- Lifts one corner of a quadcopter, turning anticlockwise seen from above.
- Size class: 7 inch (178 mm). The next rotor, equally large, has its axis 186 mm away.
- Target: 21 N at 21,000 rpm, from a motor that gives 0.33 N m at peak.
- Seat: a flat 13 mm face on the motor. Above it a 4.99 mm stem rises 4.5 mm; an M5 thread runs from 5.7 to 15 mm.
- A nut 7 mm high, with an 11.8 mm flange, clamps the hub with 1 kN.
- Often hit and replaced; used outdoors. 4,000 a year.

Thin twisted blades, replaced often and needed by the thousand, suit injection moulding. Glass-filled nylon, PA6-GF30, keeps them stiff and fills a 0.4 mm trailing edge.

There are three blades, 177.8 mm across, so neighbouring discs clear by 8 mm. Outside a radius of about 50 mm the pitch is 4 inches (101.6 mm), or 36 m/s at full speed; further in the blades lie flatter, to stay within the hub's height. Lift and torque are to be tested. Blade thickness falls from 3 mm at the root to 0.8 mm at the tip, and the chord is widest, 17.8 mm, at 32 mm radius.

The hub is 7 mm high: it covers the start of the thread and leaves room for the whole nut. Its 14 mm diameter supports the nut's flange, which presses it with about 11 MPa. Six 2 mm pockets, 5 mm deep from below, thin the thick hub so that it cools more evenly.

The gate is in the middle of the hub, so the blades fill alike. Drilling and reaming the 5 mm bore removes its mark. The pockets have at least 0.6° of draft. On the hub the parting line follows the twisted blade roots up and down, between heights of 1 and 5.5 mm. There the hub is straight; from there it narrows by 0.6° towards both ends. A hub that widened all the way down would catch the lower half of the mould by about 0.05 mm a side, and one widest at mid-height would still catch by 0.02 mm. The straight wall has no draft, but the nylon shrinks by about 0.3%, which frees it by 0.02 mm a side; the mould is polished there in the direction of draw.

The model, in CadQuery:

```python
"""Propeller CCW."""

from math import radians, sqrt, tan
import cadquery as cq

EDGE = 0.3  # lead-in chamfers
BLADES, PITCH = 3, 101.6
PROP_HUB_D, PROP_HUB_H, PROP_BORE = 14, 7, 5
ROOT_LOW, ROOT_HIGH = 1, 5.5  # between these heights the parting line follows the blade roots round the hub
POCKETS, POCKET_D, POCKET_PCD, POCKET_DEPTH = 6, 2, 9.6, 5
BLADE_Z, BLADE_RISE, CAMBER = 3.3, 5.4, 0.035
TRAILING_EDGE = 0.4  # its thickness; the nose is round. Glass-filled nylon fills this edge, and keeps the thin blades stiff
BLADE = [(4.2, 4.2, -4.4, 3), (8, 6, -7, 2.9), (13, 7.5, -8.8, 2.6), (21, 8.3, -9.4, 2.3), (32, 8.5, -9.3, 2.1), (47, 8.2, -8.6, 1.8),
         (62, 7.2, -7.1, 1.5), (75, 5.5, -5, 1.15), (84, 3.4, -3.3, 0.9), (88.9, 1.8, -2.1, 0.8)]


def blade_line(row, side, hand):
    """Points (y, z) from leading to trailing edge: side 1 the back, -1 the face, 0 the camber line. Near the root the hub's height limits the pitch."""
    radius, lead, trail, thick = row
    chord = lead - trail
    rise = min(chord * PITCH / radians(360 * radius), BLADE_RISE, chord * tan(radians(22)))
    points = []
    for s in ((k / 8) ** 2 for k in range(9)):
        section = (thick - TRAILING_EDGE * 0.6) * 2.6 * sqrt(s) * (1 - s) + TRAILING_EDGE * sqrt(s)
        z = BLADE_Z + rise * (0.5 - s) + 4 * CAMBER * chord * s * (1 - s)
        points.append((hand * (lead - s * chord), z + side * section / 2))
    return points


hand = 1

sections = []
for row in BLADE:
    round_the_nose = blade_line(row, 1, hand)[:0:-1] + blade_line(row, -1, hand)
    section = (
        cq.Workplane("YZ", origin=(row[0], 0, 0))
        .spline(round_the_nose, parameters=list(range(len(round_the_nose))))
        .close()
    )
    sections.append(section.val())
blade = cq.Workplane(obj=cq.Solid.makeLoft(sections))

draft = PROP_HUB_H * tan(radians(0.6))
rim, slope = PROP_HUB_D / 2, draft / PROP_HUB_H
# straight along the blade roots, narrower towards both ends, so that neither mould half catches
prop = (
    cq.Workplane("XZ")
    .polyline([(0, 0), (rim - ROOT_LOW * slope, 0), (rim, ROOT_LOW), (rim, ROOT_HIGH),
               (rim - (PROP_HUB_H - ROOT_HIGH) * slope, PROP_HUB_H), (0, PROP_HUB_H)])
    .close()
    .revolve(360, (0, 0, 0), (0, 1, 0))
)
for k in range(BLADES):
    prop = prop.union(blade.rotate((0, 0, 0), (0, 0, 1), k * 360 / BLADES))

prop = prop.faces("<Z").workplane(origin=(0, 0, 0)).cskHole(PROP_BORE, PROP_BORE + 2 * EDGE, 90)

pocket = cq.Solid.makeCone(POCKET_D / 2, POCKET_D / 2 - draft, POCKET_DEPTH)
pockets = (
    cq.Workplane("XY")
    .polarArray(POCKET_PCD / 2, 30, 360, POCKETS)
    .eachpoint(lambda loc: pocket.moved(loc))
)
prop = prop.cut(pockets)

result = prop
```
